A slide's carriage runs beneath a fixed cover, and this part must carry the load across it; 400 are needed a year. With heights from the slide's mounting face, x from the carriage's middle and y from the slide's centre line, the carriage offers two landings 71 mm up, with M4 threads at y ±81 and x -50, 0 and 50, and 4 mm dowels at x 25; cover and end plates reach y ±75 and crest at 82 mm. On top it must take either a second slide, by M6 screws at x ±17, y ±70 that enter 14 mm, or a work plate, by M6 screws at x ±50, y ±62.5, each kept square by 6 mm dowels at x 0, y ±70; it bears 400 N with a tilting moment of 48 N m, and a sensor vane hangs from one side by two M3 screws at x ±7, 88 mm up.

An arch of constant section does this job, so I extrude it in 6063-T6, saw it to 150 mm and face it. The arch clears the cover's crest by 2.5 mm and the end plates by 1 mm at each side. Two legs, 11 mm wide, stand on the landings.

Strength doesn't set the thickness. Counting 400 N at mid-span and half the tilting moment, the 15.5 mm crown sees 40 N m / 6,000 mm³, or about 7 MPa. The threads set it: the M6 holes for the second slide are threaded 16 mm deep and drilled 19 mm, and must stay blind above the cover. At y ±70 the arch has fallen away enough to leave 21 mm. The drill's point must end within the 19 mm; beyond them it would leave only 0.5 mm.

Both screw patterns are drilled in every piece, so one part serves both places. Two 6 mm dowels on top square whichever load is fitted. Below, one 4 mm dowel fits a hole and the other a slot. Both sides have the vane's threads, so the part has no hand.

The model, in OpenSCAD:

```openscad
// Table saddle. One pattern takes the second slide, the other the work plate; the same two dowels square either.

$fn = 96;
eps = 0.01;

SIDES = [-1, 1];
PITCH = [[3, 0.5], [6, 1]];
TAP_DRILL = [[3, 2.5], [6, 5]];
CLEAR = [[4, 4.5]];
COUNTERBORE = [[4, 7.5]];
DOWEL_SLIP = 0.03;
DOWEL_GRIP = 0.03;
// pins 4 x 12 and 6 x 20: pressed in, standing out; a slot's play
DOWEL_IN = [[6, 12]];
DOWEL_OUT = [[4, 5]];
DOWEL_SLOT = 2;
X_SLIDE_WIDTH = 150;
Y_SLIDE_FEET = [143, 283];
Y_SLIDE_PINS = [143, 283];
CARRIAGE_TOP = 71;
FEET_Y = 17;
SADDLE_TOP = 100;
SADDLE_LEG = 12;
SADDLE_GAP = 2.5;
SADDLE_SCREW_X = [-50, 0, 50];
TABLE_SADDLE_L = 150;
LEG_GAP = 1;  // the legs pass the end plates when the carriage squeezes the buffers at the ends of its travel
SADDLE_SINK = 5.5;
CROWN = 82;
CROWN_DROP = 7;
CROWN_FLAT = 22;
SADDLE_DOWEL_X = 25;
FLAG_SCREWS = [[-7, 88], [7, 88]];
PLATE_SCREWS = [125, 100];

// Drilling directions, as rotations of +z
UP = [0, 0, 0];
DOWN = [180, 0, 0];

function corners(w, h) = [for (i = SIDES, j = SIDES) [i * w / 2, j * h / 2]];
function on_y(y, points) = [for (p = points) [p[0], y, p[1]]];
function on_z(z, points) = [for (p = points) [p[0], p[1], z]];

module drill(spots, way, d, depth) {
    for (spot = spots)
        translate(spot) rotate(way)
            translate([0, 0, -eps]) cylinder(d = d, h = depth + eps);
}

// Blind thread; its core hole runs on for three pitches.
module tap(spots, way, m, depth) {
    drill(spots, way, m, depth);
    drill(spots, way, lookup(m, TAP_DRILL), depth + 3 * lookup(m, PITCH));
}

module counterbore(spots, way, m, depth, sink) {
    drill(spots, way, lookup(m, CLEAR), depth);
    drill(spots, way, lookup(m, COUNTERBORE), sink);
}

// One dowel locates; the other, in a slot along y, only clocks.
module dowel_seats(spots, way, d, depth) {
    drill([spots[0]], way, d + DOWEL_SLIP, depth);
    hull()
        drill([for (s = SIDES) spots[1] + [0, s * DOWEL_SLOT / 2, 0]], way, d + DOWEL_SLIP, depth);
}

// Section with a flat crest that falls away in an arc to each side.
module crowned(half, bottom, top, drop = CROWN_DROP, steps = 32) {
    run = half - CROWN_FLAT;
    r = (run * run + drop * drop) / (2 * drop);
    sweep = asin(run / r);
    arc = [for (i = [0 : steps]) let (a = sweep * i / steps)
        [CROWN_FLAT + r * sin(a), top - r + r * cos(a)]];
    polygon(concat(
        arc,
        [[half, bottom], [-half, bottom]],
        [for (i = [steps : -1 : 0]) [-arc[i][0], arc[i][1]]]
    ));
}

saddle_screws = [for (x = SADDLE_SCREW_X, s = SIDES) [x, s * (X_SLIDE_WIDTH + SADDLE_LEG) / 2]];
saddle_dowels = [for (s = SIDES) [SADDLE_DOWEL_X, s * (X_SLIDE_WIDTH + SADDLE_LEG) / 2]];

module saddle_section() {
    half = X_SLIDE_WIDTH / 2;
    difference() {
        translate([-half - SADDLE_LEG, CARRIAGE_TOP])
            square([2 * (half + SADDLE_LEG), SADDLE_TOP - CARRIAGE_TOP]);
        crowned(half + LEG_GAP, 0, CROWN + SADDLE_GAP);
    }
}

// Bridges the cover and stands on the carriage's landings.
module saddle(length, threads, dowels) {
    height = SADDLE_TOP - CARRIAGE_TOP;
    difference() {
        rotate([90, 0, 90])
            linear_extrude(length, center = true) saddle_section();
        counterbore(on_z(SADDLE_TOP, saddle_screws), DOWN, 4, height + eps, SADDLE_SINK);
        for (thread = threads)
            tap(on_z(SADDLE_TOP, thread[0]), DOWN, 6, thread[1]);
        dowel_seats(on_z(CARRIAGE_TOP, saddle_dowels), UP, 4, lookup(4, DOWEL_OUT) + 1);
        drill(on_z(SADDLE_TOP, dowels), DOWN, 6 - DOWEL_GRIP, lookup(6, DOWEL_IN) + 1);
        for (s = SIDES)
            tap(on_y(s * (X_SLIDE_WIDTH / 2 + SADDLE_LEG), FLAG_SCREWS), [s * 90, 0, 0], 3, 8);
    }
}

CROSS_DOWELS = [for (s = SIDES) [0, s * (Y_SLIDE_PINS[1] - Y_SLIDE_PINS[0]) / 2]];

feet = corners(2 * FEET_Y, Y_SLIDE_FEET[1] - Y_SLIDE_FEET[0]);

saddle(TABLE_SADDLE_L, [[feet, 16], [corners(PLATE_SCREWS[1], PLATE_SCREWS[0]), 12]], CROSS_DOWELS);
```
